This link holds a drone's folding arm shut by hooking behind a catch on the frame and pulling with up to 600 N. From its 5 mm pivot pin on the arm, with x toward the arm's tip and y toward the arm's body, the catch's rear face lies at x = -36, and they touch about 4 mm up. A second 5 mm pin at (8, -11) joins it to a hand lever that locks past dead centre. A coil spring of 7 mm diameter, 16 mm long as fitted, stands on the arm at (-14, 12) and pushes it away with 36 N. An inductive sensor at x = -42 looks down from y = 7.4 and must find metal within 2 mm when the latch is shut. It works between cheeks 6.4 mm apart at their closest, in fertiliser and water. 80,000 are needed a year.

All the forces lie in one plane, so a flat link will do, blanked from 6 mm stainless 304 that needs no coating to wear off. It has 0.4 mm of play or more between the cheeks.

The catch pulls only about 4 mm off the pivot's line. So 600 N turns the jaw with just 2.4 N m, the spring adds 0.5, and the lever sees about 230 N. The body passes under the spring, where it is about 9.8 mm deep. Bending and pull together give about 90 MPa there.

A notch in the upper edge seats the spring. The tooth ends 0.9 mm from the sensor.

Blanking alone would not place the tooth well enough to set the pull. I leave stock on it, ream both pin holes to 4.98 mm, and grind its face while the jaw is held by those holes. The pins press into the jaw and turn in its neighbours. Tumbling and passivation finish it.

The part in CadQuery (millimetres):

```python
"""Latch jaw. Its tooth wedges behind the frame's catch and draws the fold shut. The pivot pin lies at (22, -34), not at the origin."""

import cadquery as cq

CATCH_BACK = -14
LATCH_T = 6
LATCH_PIN = 5
JAW_PIVOT = (22, -34)
JAW_KNEE = (30, -45)
TOOTH_X = CATCH_BACK + 0.05
SPRING_SEAT = -22
SPRING_LONG = 16


def prism(points, z0, z1):
    """A prism through corners (x, y, radius)."""
    body = cq.Workplane("XY", origin=(0, 0, z0)).polyline([(x, y) for x, y, r in points]).close().extrude(z1 - z0)
    for x, y, r in points:
        body = body.edges(cq.NearestToPointSelector((x, y, (z0 + z1) / 2))).fillet(r)
    return body


JAW = [(-25, -27.5, 2), (-25, -42, 5), (4, -48, 10), (JAW_KNEE[0] + 6, -51, 5.5), (JAW_KNEE[0] + 5.5, -41, 4), (28, -27.5, 5), (15.5, -27.5, 4),
       (14, SPRING_SEAT - SPRING_LONG, 1), (3.5, SPRING_SEAT - SPRING_LONG, 1), (1, -35, 1), (TOOTH_X, -35, 0.8), (TOOTH_X, -27.5, 1)]

jaw = (
    prism(JAW, -LATCH_T / 2, LATCH_T / 2)
    .faces(">Z").workplane(origin=(0, 0, 0))
    .pushPoints([JAW_PIVOT, JAW_KNEE])
    .hole(LATCH_PIN - 0.02)
)

result = jaw
```
